This piece closes the base of a small robot arm and carries all that turns. Datum: turning axis and the base's top rim, z up, x to the rear.

- Rim: 166 x 132 mm; M3 threads at (±73, ±58); tapered pegs, 4 mm wide and high, at (-77, -52) and (70, 52).
- Two 6805 bearings, a 3.5 mm ring between them, upper face at z = 19. The toothed wheel starts at z = 20.
- A hot-running NEMA 17 motor hangs at x = 44.3, face at z = 0, shaft up. It must shift 0.6 mm either way.
- The turret's corners sweep 39.7 mm radius. Its lug, above z = 29, reaches 47.6 mm, its flank 32 mm beside the axis. Stop it 101° clockwise from ahead, against 1.9 N m, with a 13 x 6 mm switch there. The motors on its flanks pass over the lid at z = 33.8.

A knock tilts the bearings with 5.7 N m. We need 200 a year.

Two bearings under a tilting moment have to be in line, so both sit in one seat, bored to 36.93 mm in a single pass. The moment puts 5.7 / 0.0105 = 543 N on each, about 2 MPa on the seat. A 1.5 mm lip with a 34 mm opening carries the lower outer ring.

The lid is printed in PETG, underside down and with 0.15 mm of stock for the boring. PETG softens from about 70 °C, and a stepper held at full current can pass 80 °C: the driver's current must be set so that the motor's face stays below 60 °C. The plate is 6 mm thick, rises to a 19 mm pedestal round the seat, and is 12 mm thick over most of the motor. The motor's slots allow 0.6 mm each way, with 4.5 mm of plastic under the washers.

A 9 mm thick post on this thicker part stops the lug: 1.9 / 0.0275 = 69 N, about 5 MPa at its foot. It is hollowed to 40.35 mm radius to clear the turret's corners, and slotted for the switch. A 9.5 mm hole passes the switch's plug.

The part in build123d (millimetres):

```python
"""Lid."""

import math
from build123d import *

YAW_RANGE = (-101, 135)
GAP = 0.5  # between the post and the turret's corners, and over the pegs
LEAD = 0.4  # lead-in of bores, and edge break on the bed
TIGHT = 0.07  # seats are reamed or bored so much under their bearing
STOCK = 0.15  # not drawn: every upright face is printed so much fuller, for the seat to be bored from
SWELL = 2 * STOCK  # clearance holes are drawn so much wider, and the yaw switch's bed so much thinner
SLIDE = 0.3  # play of a printed piece in its printed guide
M3_CLEAR = 3.4
YAW_BEARING = (25, 37, 7, 28.8, 33.2)  # 6805
BASE_L = 174
BASE_W = 140
BASE_R = 12
TUB_H = 66
LID_T = 6
LID_SCREWS = [(x, y) for x in (-73, 73) for y in (-58, 58)]
LID_PEGS, PEG_H = [(-77, -52), (70, 52)], 4  # unevenly placed: turned round, the lid stands on both
PEDESTAL_Z, PEDESTAL_LIP = 85, 3
PEDESTAL_FRONT, PEDESTAL_REAR, PEDESTAL_SIDE, PEDESTAL_FACET, PEDESTAL_BLEND = 37, 22, 34, 15, 5
BLOCK_X, BLOCK_SIDE, BLOCK_H = 52, 29, 6  # stiffens the lid over the yaw motor
YAW_BEARING_Z = (PEDESTAL_Z - YAW_BEARING[2], TUB_H + 1.5)  # both in one seat, the lower on its lip
YAW_MOTOR_X = 44.3
TENSION, WIDE_WASHER_D, YAW_MOTOR_SEAT = 0.6, 9, 4.5
MOTOR_SCREWS = [(x, y) for x in (-15.5, 15.5) for y in (-15.5, 15.5)]
MOTOR_PILOT = 22
CHEEK_HALF = 23.5
CHEEK_OUT = 32
SWITCH_HOLES = (-3.25, 3.25)
LEVER_PRESSED, SWITCH_SET = 6.1, 0.5  # the lever's tip with the turret on its stop (it trips at 6.4 and ends at 5.8); slots set it
SWITCH_GRIP = 4.5
POST_X, POST_T, POST_TOP, POST_W, POST_FOOT, POST_HOLE = -30.5, 9, 98, 10.5, 14, (-44, 52)  # as seen from the turret on its stop
YAW_SWITCH_Z = 91.5


def facing(point, way):
    return Location(Plane(origin=point, z_dir=way))


def block(xs, ys, zs, mode=Mode.ADD):
    with Locations((sum(xs) / 2, sum(ys) / 2, sum(zs) / 2)):
        Box(abs(xs[1] - xs[0]), abs(ys[1] - ys[0]), abs(zs[1] - zs[0]), mode=mode)


def peg(start, way, length, d, end_d=None, mode=Mode.ADD):
    """A cylinder or cone from start along way."""
    with Locations(facing(start, way)):
        if end_d:
            Cone(d / 2, end_d / 2, length, align=(Align.CENTER, Align.CENTER, Align.MIN), mode=mode)
        else:
            Cylinder(d / 2, length, align=(Align.CENTER, Align.CENTER, Align.MIN), mode=mode)


def bore(mouth, way, depth, d, lead=0, both=False):
    """A hole from its mouth along way, with a lead-in there, or at both ends."""
    peg(mouth, way, depth, d, mode=Mode.SUBTRACT)
    if lead:
        peg(mouth, way, lead, d + 2 * lead, d, mode=Mode.SUBTRACT)
    if both:
        peg(Vector(mouth) + Vector(way) * depth, -Vector(way), lead, d + 2 * lead, d, mode=Mode.SUBTRACT)


def switch_slots(bed, thick, grip=SWITCH_GRIP):
    """Two slots through the web under a switch, each with a recess for the head of an M1.6 screw."""
    with Locations(*[bed * Pos(x, 0, 0) for x in SWITCH_HOLES]):
        for half, under in ((0.95, 0), (1.85, grip)):
            block((-half, half), (-half - SWITCH_SET, half + SWITCH_SET), (-thick, -under), Mode.SUBTRACT)


UP = (0, 0, 1)
DOWN = (0, 0, -1)
FRONT = (-1, 0, 0)
TURRET_AT_STOP = Rot(0, 0, YAW_RANGE[0])
YAW_BED = TURRET_AT_STOP * Location(Plane((POST_X, CHEEK_OUT + LEVER_PRESSED, YAW_SWITCH_Z), x_dir=DOWN, z_dir=FRONT))


def point(place, x=0, y=0, z=0):
    return (place * Pos(x, y, z)).position


top, (_, outside, _, _, ring_face) = PEDESTAL_Z - TUB_H, YAW_BEARING

def pedestal(inset):
    front, half, cut = PEDESTAL_FRONT - inset, PEDESTAL_SIDE - inset, PEDESTAL_FACET - inset * (2 - math.sqrt(2))
    half_outline = [(PEDESTAL_REAR, half), (cut - front, half), (-front, half - cut)]
    return half_outline + [(x, -y) for x, y in reversed(half_outline)]

with BuildPart() as lid:
    with BuildSketch():
        RectangleRounded(BASE_L, BASE_W, BASE_R)
    extrude(amount=LID_T)
    fillet(lid.edges().group_by(Axis.Z)[-1], 2.5)
    chamfer(lid.edges().group_by(Axis.Z)[0], LEAD)
    # post that stops the turret either way and carries the yaw switch; the turret's corners swing inside it
    with BuildSketch(Plane(TURRET_AT_STOP * Pos(POST_X + STOCK, CHEEK_OUT, 0) * Location(Plane.YZ))):
        Polygon((0, LID_T + BLOCK_H), (POST_FOOT, LID_T + BLOCK_H), (POST_W, POST_TOP - TUB_H), (0, POST_TOP - TUB_H), align=None)
    extrude(amount=POST_T)
    bore((0, 0, LID_T), UP, POST_TOP, 2 * (math.hypot(CHEEK_HALF, CHEEK_OUT) + GAP) + SWELL)
    switch_slots(Pos(0, 0, -TUB_H) * YAW_BED, POST_T + STOCK, SWITCH_GRIP - STOCK)
    bore(point(TURRET_AT_STOP, *POST_HOLE), UP, LID_T, 9.5, 0.8, both=True)  # the switch's plug passes here
    for z, inset in ((LID_T, 0), (LID_T + PEDESTAL_LIP, 0), (top, top - LID_T - PEDESTAL_LIP)):
        with BuildSketch(Plane.XY.offset(z)) as section:
            Polygon(*pedestal(inset), align=None)
            fillet([v for v in section.vertices() if v.X < 0], PEDESTAL_BLEND)
    loft(ruled=True)
    block((PEDESTAL_REAR - 5, BLOCK_X), (-BLOCK_SIDE, BLOCK_SIDE), (LID_T, LID_T + BLOCK_H))
    # one seat for two 6805 bearings
    bore((0, 0, top), DOWN, PEDESTAL_Z - YAW_BEARING_Z[1], outside - TIGHT, LEAD)
    bore((0, 0, 0), UP, top, ring_face + 0.8)
    # NEMA 17 face of the yaw motor, slotted
    with BuildSketch():
        with Locations((YAW_MOTOR_X, 0)):
            SlotCenterToCenter(2 * TENSION, MOTOR_PILOT + SLIDE + SWELL)
            with Locations(*MOTOR_SCREWS):
                SlotCenterToCenter(2 * TENSION, M3_CLEAR + SWELL)
    extrude(amount=top, mode=Mode.SUBTRACT)
    with BuildSketch(Plane.XY.offset(YAW_MOTOR_SEAT)):
        with Locations(*[(YAW_MOTOR_X + x, y) for x, y in MOTOR_SCREWS]):
            SlotCenterToCenter(2 * TENSION, WIDE_WASHER_D + SLIDE + SWELL)
    extrude(amount=top, mode=Mode.SUBTRACT)
    for x, y in LID_SCREWS:
        bore((x, y, LID_T), DOWN, LID_T, M3_CLEAR + SWELL)
    for x, y in LID_PEGS:
        peg((x, y, 0), UP, PEG_H + GAP, 4 + SLIDE + SWELL, 3 + SWELL, mode=Mode.SUBTRACT)

result = lid.part
```
